The wrist of a 6 kg robot bends ±135° in a fork 77 mm wide and houses a pair of Ø21.4 mitre gears that turn the drive toward the tool; this part is its core. From the point where bend axis y and tool axis x cross, the driven side has a strain-wave cup seated at y = 20 (bore Ø10, six M5 on Ø19, two Ø3 dowels on Ø22), a 50 × 65 × 7 bearing from y = 25 and a 60 × 68 × 4 seal from 32.5. At y = −28 a trunnion of Ø26 has four M4 on Ø37; at x = 31 a bearing sleeve of Ø26 has four M3 on Ø35, and at x = 43 the tool reducer is centred on Ø60 with six M3 on Ø67. Peak torque is 43 N m, the gears run in grease, and the yearly number is 800.

Every seat must hold its place to the two crossing axes, and the part rides at the arm's far end. So it is A356, sand cast as a solid barrel with a short nose, and every room is bored in milling. No core can then shift a wall.

The barrel is Ø84, which leaves 7 mm round the seal's Ø68 seat. It is 74 wide, so it clears the fork by 1.5 on each side.

The cup sits on a raised face with a small central spigot. Six M5 at 5 kN give 6 × 5000 × 0.15 × 0.0095 = 43 N m of friction, which only equals the peak, so two dowels back them up. The bearing's seat is 0.02 under size, because its outer ring turns with the wrist.

The gears run in a Ø23 chamber and a Ø26 bore that meet, at least 0.8 clear of their tips. Four M5 ports let grease into and out of the gear rooms.

The model, in CadQuery:

```python
"""Wrist body."""

import math
import cadquery as cq

STOCK = 3  # machining stock on castings
LEAD_IN = 0.5
DRILL_POINT, JIG_DRILL_POINT = 0.18, 0.3  # of the diameter, at 140 and 118 degrees
FINE = 0.01
TIGHT = 0.01
PIN_PRESS = 0.02
PITCHES = {3: 0.5, 4: 0.7, 5: 0.8}
SMALL_PORT, SMALL_PORT_DEPTH = 5, 6.5  # for the grease of axes 4 to 6
MARK_D = 3
MARK_DEPTH = 0.6
WAVE_D = 60
WAVE_BOSS = 27
WAVE_BOSS_T = 3.6
WAVE_BORE = 10
WAVE_BOSS_CIRCLE = 19
WAVE_PIN_CIRCLE, WAVE_PIN, WAVE_PIN_LENGTH = 22, 3, 12
BEND_BEARING_D, BEND_BEARING_WIDTH = 65, 7
BEND_SEAL_D = 68
MITRE_BACK = 20
BARREL_R, BARREL_HALF, COLLAR_D, WRIST_FACE = 42, 37, 80, 43
BEND_OUTPUT = 20
BEND_BEARING_Y = 25
TRUNNION_SEAT = 28
TRUNNION_CIRCLE = 37
GEAR_BORE, GEAR_CHAMBER, SLEEVE_SEAT, SLEEVE_CIRCLE, TWIST_HUB = 26, 23, 31, 35, 36
NOSE_D = 73
NOSE_CIRCLE = 67

WAVE_PIN_SUNK = WAVE_PIN_LENGTH - WAVE_BOSS_T + 0.1  # behind a flexspline's face
BEND_SHOULDER_Y = BEND_BEARING_Y + BEND_BEARING_WIDTH
OUTPUT_SEAL_Y = BEND_SHOULDER_Y + 0.5  # the lip seal of reducer 5 lies outside the bend bearing


def turned(points):
    """A solid from its half section (radius, height), about z."""
    return cq.Workplane("XZ").polyline(points).close().revolve(360, (0, 0, 0), (0, 1, 0)).val()


def thread(d, depth, point=DRILL_POINT, above=0):
    """A blind thread and its core hole, down from the origin."""
    core, end = (d - PITCHES[d]) / 2, -depth - 2 * PITCHES[d]
    return turned([(0, above), (d / 2, above), (d / 2, -depth), (core, -depth), (core, end), (0, end - point * 2 * core)])


def passage(d, depth):
    """A hole drilled in a jig, down from the origin."""
    return turned([(0, 0), (d / 2, 0), (d / 2, -depth), (0, -depth - JIG_DRILL_POINT * d)])


# Casting: the barrel along y and the nose along x
half = BARREL_HALF + STOCK
barrel = (
    cq.Workplane("XY")
    .polyline([(0, -half), (BARREL_R - 1, -half), (BARREL_R, 0), (BARREL_R - 1, half), (0, half)])
    .close()
    .revolve(360, (0, 0, 0), (0, 1, 0))
)
nose_r, collar_r = NOSE_D / 2 - 0.5, COLLAR_D / 2 - 0.2
nose = (
    cq.Workplane("XY")
    .polyline([
        (0, 0), (0, nose_r), (WRIST_FACE - 12, nose_r), (WRIST_FACE - 7, collar_r),
        (WRIST_FACE + STOCK, collar_r), (WRIST_FACE + STOCK, 0),
    ])
    .close()
    .revolve(360, (0, 0, 0), (1, 0, 0))
    .edges(cq.selectors.BoxSelector((WRIST_FACE - 13, -1, -1), (WRIST_FACE - 6, 1, 1)))
    .fillet(3)
)

# Front face, far side and near side
wrist = barrel.union(nose).intersect(cq.Workplane("XY").box(2 * WRIST_FACE, 2 * BARREL_HALF, 2 * WRIST_FACE))

# Pilot of reducer 6, seat and pilot of the bearing sleeve, gear chamber
twist_bore = (
    cq.Workplane("XY")
    .polyline([
        (-GEAR_BORE / 2 - 1, 0),
        (-GEAR_BORE / 2 - 1, GEAR_CHAMBER / 2),
        (MITRE_BACK - 0.5, GEAR_CHAMBER / 2),
        (MITRE_BACK - 0.5, GEAR_BORE / 2),
        (SLEEVE_SEAT - LEAD_IN, GEAR_BORE / 2),
        (SLEEVE_SEAT, GEAR_BORE / 2 + LEAD_IN),
        (SLEEVE_SEAT, 45 / 2),
        (TWIST_HUB + 1, 45 / 2),
        (TWIST_HUB + 1, WAVE_D / 2),
        (WRIST_FACE - LEAD_IN, WAVE_D / 2),
        (WRIST_FACE, WAVE_D / 2 + LEAD_IN),
        (WRIST_FACE, 0),
    ])
    .close()
    .revolve(360, (0, 0, 0), (1, 0, 0))
)

# Seats of the bend seal, the bend bearing and the flexspline, with their reliefs
bearing_r = BEND_BEARING_D / 2 - TIGHT
spigot_r = (WAVE_BORE - FINE) / 2
bend_bore = (
    cq.Workplane("XY")
    .polyline([
        (0, BARREL_HALF),
        (BEND_SEAL_D / 2 + LEAD_IN, BARREL_HALF),
        (BEND_SEAL_D / 2, BARREL_HALF - LEAD_IN),
        (BEND_SEAL_D / 2, OUTPUT_SEAL_Y),
        (bearing_r + LEAD_IN, OUTPUT_SEAL_Y),
        (bearing_r, OUTPUT_SEAL_Y - LEAD_IN),
        (bearing_r, BEND_BEARING_Y),
        ((BEND_BEARING_D - 5) / 2, BEND_BEARING_Y),
        ((BEND_BEARING_D - 5) / 2, BEND_BEARING_Y - 1),
        (46 / 2, BEND_BEARING_Y - 1),
        (46 / 2, BEND_OUTPUT - 1),
        (WAVE_BOSS / 2, BEND_OUTPUT - 1),
        (WAVE_BOSS / 2, BEND_OUTPUT),
        (spigot_r, BEND_OUTPUT),
        (spigot_r, BEND_OUTPUT + 2.5),
        (0, BEND_OUTPUT + 2.5),
    ])
    .close()
    .revolve(360, (0, 0, 0), (0, 1, 0))
)

# Seat and pilot of the trunnion
trunnion_bore = (
    cq.Workplane("XY")
    .polyline([
        (0, -BARREL_HALF),
        (47 / 2, -BARREL_HALF),
        (47 / 2, -TRUNNION_SEAT),
        (GEAR_BORE / 2 + LEAD_IN, -TRUNNION_SEAT),
        (GEAR_BORE / 2, -TRUNNION_SEAT + LEAD_IN),
        (GEAR_BORE / 2, -2),
        (0, -2),
    ])
    .close()
    .revolve(360, (0, 0, 0), (0, 1, 0))
)
wrist = wrist.cut(twist_bore).cut(bend_bore).cut(trunnion_bore)

# Nose threads, sleeve threads and trunnion threads
nose_thread, sleeve_thread, trunnion_thread = thread(3, 9), thread(3, 7), thread(4, 9.5)
wrist = (
    wrist
    .cut(
        cq.Workplane("YZ", origin=(WRIST_FACE, 0, 0))
        .polarArray(NOSE_CIRCLE / 2, 30, 360, 6)
        .eachpoint(lambda loc: nose_thread.moved(loc), True)
    )
    .cut(
        cq.Workplane("YZ", origin=(SLEEVE_SEAT, 0, 0))
        .polarArray(SLEEVE_CIRCLE / 2, 45, 360, 4)
        .eachpoint(lambda loc: sleeve_thread.moved(loc), True)
    )
    .cut(
        cq.Workplane("XZ", origin=(0, -TRUNNION_SEAT, 0))
        .polarArray(TRUNNION_CIRCLE / 2, 45, 360, 4)
        .eachpoint(lambda loc: trunnion_thread.moved(loc), True)
    )
)

# Flexspline threads and dowel holes
output = cq.Workplane("XZ", origin=(0, BEND_OUTPUT, 0))
wrist = wrist.cut(
    output.polarArray(WAVE_BOSS_CIRCLE / 2, 0, 360, 6).circle(5 / 2).extrude(BEND_OUTPUT - 5)
).cut(
    output.pushPoints([(0, WAVE_PIN_CIRCLE / 2), (0, -WAVE_PIN_CIRCLE / 2)])
    .circle((WAVE_PIN - PIN_PRESS) / 2)
    .extrude(WAVE_PIN_SUNK + 1)
)

# Grease ports
c, s = math.cos(math.radians(60)), math.sin(math.radians(60))
WRIST_PORTS = [  # each with the length of its passage
    (cq.Plane((0, BEND_OUTPUT + 1, BARREL_R - 0.5), (1, 0, 0), (0, 0, 1)), 20),  # outlet of reducer 5
    (cq.Plane((0, 0, BARREL_R), (1, 0, 0), (0, 0, 1)), 32),  # inlet and outlet of the mitre gears
    (cq.Plane((-BARREL_R, 0, 0), (0, 1, 0), (-1, 0, 0)), 29),
    (cq.Plane((WRIST_FACE - 4, collar_r * c, collar_r * s), (1, 0, 0), (0, c, s)), 11),  # inlet of reducer 6
]
port_thread = thread(SMALL_PORT, SMALL_PORT_DEPTH, JIG_DRILL_POINT, above=1)
for plane, depth in WRIST_PORTS:
    place = cq.Location(plane)
    wrist = wrist.cut(cq.Workplane(obj=port_thread.moved(place)))
    wrist = wrist.cut(cq.Workplane(obj=passage(0.6 * SMALL_PORT, depth).moved(place)))

# Zero mark: a dimple. Each axis has two, which face each other at its zero.
zero_mark = passage(MARK_D, MARK_DEPTH + 0.5).moved(cq.Location((0, BARREL_HALF - 4, BARREL_R - 0.8 + 0.5)))
wrist = wrist.cut(cq.Workplane(obj=zero_mark))

result = wrist
```
